In each shoulder of a small rover, one plate carries a fixed spindle, two gearmotors and the inner ends of their pinions. Datum: spindle axis, and the ends of the shoulder housing's posts; z outward.

- Housing: M2 threads at x, y = ±13.5, a 34 mm centring bore, and a 2 mm dowel at (24, 0).
- Spindle: 11.96 mm spigot from behind, its flange held by three M1.6 screws on an 8 mm radius. It brings a moment of 3 N m.
- Pinions: axes at (18.84, ±5.40). Each starts at z = -2.3 and runs in a 4 x 9 x 2.5 mm bearing flush with the datum plane.
- Gearmotors: 10 mm in diameter, 4 mm boss, two M1.6 threads 7 mm apart. The shaft's flat starts 3 mm from the face, and must drive the pinion over its whole length there.
- A potentiometer track, 32 mm across, is bonded at z = 1.
- Four a year, down to -40 °C.

Spindle, pinions and housing must keep their distances, so I bore all their seats in one piece of 6061 aluminium, milled in a few set-ups.

The plate is 2.5 mm thick where the posts stand. A raised disc, 33.96 mm across, centres it in the housing and carries the track at z = 1. There the spindle's bore has 3.5 mm of depth, and its three screws find their threads. The dowel fixes the angle, which the gears need.

Behind the pinions the plate thickens into a pad. From the front come the 9.025 mm bearing seats, whose play lets the aluminium shrink in the cold, then 1.4 mm of room for the motor screws' heads, then a 1.5 mm wall on which the motor bears. The motor's face is thus at z = -5.4, and its flat starts 0.1 mm before the pinion. The motor screws go in first and the bearings cover them. The motors stand 10.8 mm apart, with 0.8 mm between their cases.

CAD program (CadQuery, mm):

```python
"""Motor plate. Carries the spindle and the pinions' inner bearings, and behind these the motors on a pad; z = 0 is the floor of the bearings' seats."""

import math
import cadquery as cq

CLEAR = {1.6: 1.8, 2: 2.2}
SLIP = 0.04  # taken off the diameter of a pilot
SEAT_PLAY = 0.025  # a bearing's thin outer ring is bedded in silicone, which takes up what an aluminium seat shrinks in the cold
LEAD_IN = 0.3
DOWEL = (2, 5)
MOTOR_BOSS, MOTOR_HOLES, MOTOR_WALL = 4, 3.5, 1.5
PINION_BEARING = (4, 9)
MODULE = 0.4
GEAR_TEETH = 80
PINION_TEETH = 18
GEAR_CENTRES = MODULE * (GEAR_TEETH + PINION_TEETH) / 2
PINION_ANGLE = 16
S_PLATE = 35.5
S_POSTS = 38
S_DISC = 39
HEAD_ROOM, MOTOR_PAD = (3.4, 1.4), 6.2  # for the motors' screws, behind the pinions' inner bearings
S_MOTOR = S_PLATE - HEAD_ROOM[1] - MOTOR_WALL
HOUSING_FLATS = (33, 36)
HOUSING_ROOM = 34
EAR_HOLE = 7.5
DOWEL_POST = (24, 2.3)
HUB_SCREW = 13.5
HUB_SCREWS = [(i * HUB_SCREW, j * HUB_SCREW) for i in (-1, 1) for j in (-1, 1)]
PLATE_EAR = (27.5, 12.5, 5)  # reach, half width, radius
SPINDLE_PILOT = 12
SPINDLE_SCREW = 8


def polar(radius, angle):
    return radius * math.cos(math.radians(angle)), radius * math.sin(math.radians(angle))


def circle_of(radius, count, start=0):
    return [polar(radius, start + 360 * k / count) for k in range(count)]


def hull(*circles):
    """The outline of a belt round circles (x, y, r), which are listed anticlockwise."""

    def rim(circle, angle):
        x, y, r = circle
        dx, dy = polar(r, angle)
        return x + dx, y + dy

    following = circles[1:] + circles[:1]
    ways = []
    for (x0, y0, r0), (x1, y1, r1) in zip(circles, following):
        ways.append(math.degrees(math.atan2(y1 - y0, x1 - x0) - math.acos((r0 - r1) / math.hypot(x1 - x0, y1 - y0))))
    outline = cq.Workplane("XY").moveTo(*rim(circles[0], ways[0]))
    for circle, way, next_way in zip(following, ways, ways[1:] + ways[:1]):
        turn = (next_way - way) % 360
        outline = outline.lineTo(*rim(circle, way)).threePointArc(rim(circle, way + turn / 2), rim(circle, next_way))
    return outline.close()


MOTOR_SEATS = [polar(GEAR_CENTRES, j * PINION_ANGLE) for j in (-1, 1)]  # the two pinions' axes, which their motors share
PLATE_MOTOR_SCREWS = [(x + i * MOTOR_HOLES, y) for x, y in MOTOR_SEATS for i in (-1, 1)]
SPINDLE_SCREWS = circle_of(SPINDLE_SCREW, 3, 180)


def eared(width, height, ear, blend, thickness):
    """The shoulder, with an ear toward the two pinions."""
    reach, half, radius = ear
    lug = cq.Workplane("XY").center(reach / 2, 0).rect(reach, 2 * half).extrude(thickness).edges("|Z").fillet(radius)
    return (
        cq.Workplane("XY")
        .rect(width, height)
        .extrude(thickness)
        .edges("|Z")
        .fillet(3)
        .union(lug)
        .edges("|Z")
        .filter(lambda e: abs(e.Center().x - width / 2) < 0.01 and abs(abs(e.Center().y) - half) < 0.01)
        .fillet(blend)
    )


base, top, back = (s - S_PLATE for s in (S_POSTS, S_DISC, S_MOTOR))

disc = (
    cq.Workplane("XY")
    .circle((HOUSING_ROOM - SLIP) / 2)
    .extrude(top)
    .intersect(cq.Workplane("XY").rect(HOUSING_FLATS[0], HOUSING_ROOM).extrude(top))
    .cut(cq.Workplane("XY").pushPoints(MOTOR_SEATS).circle(PINION_BEARING[1] / 2 + 0.8).extrude(top))
)
pad = hull((*MOTOR_SEATS[0], MOTOR_PAD), (DOWEL_POST[0], 0, DOWEL_POST[1]), (*MOTOR_SEATS[1], MOTOR_PAD)).extrude(back)

plate = eared(HOUSING_FLATS[0], HOUSING_FLATS[1] - 1, PLATE_EAR, 1.6, base).union(disc).union(pad)
plate = (
    plate.copyWorkplane(cq.Workplane("XY", origin=(0, 0, top)))
    .pushPoints([(0, 0)])
    .hole(SPINDLE_PILOT)
    .edges(cq.selectors.NearestToPointSelector((0, 0, 0)))
    .chamfer(LEAD_IN)
    .pushPoints(SPINDLE_SCREWS)
    .hole(1.6)
    .pushPoints(HUB_SCREWS)
    .hole(CLEAR[2])
    .pushPoints([(DOWEL_POST[0], 0)])
    .hole(DOWEL[0])
)
plate = (
    plate.copyWorkplane(cq.Workplane("XY", origin=(0, 0, base)))
    .pushPoints(MOTOR_SEATS)
    .cskHole(PINION_BEARING[1] + SEAT_PLAY, PINION_BEARING[1] + 2 * LEAD_IN, 90, depth=base)
    .pushPoints(MOTOR_SEATS)
    .cboreHole(MOTOR_BOSS, EAR_HOLE, base + HEAD_ROOM[1])
    .pushPoints(PLATE_MOTOR_SCREWS)
    .cboreHole(CLEAR[1.6], HEAD_ROOM[0], base + HEAD_ROOM[1])
)

result = plate
```
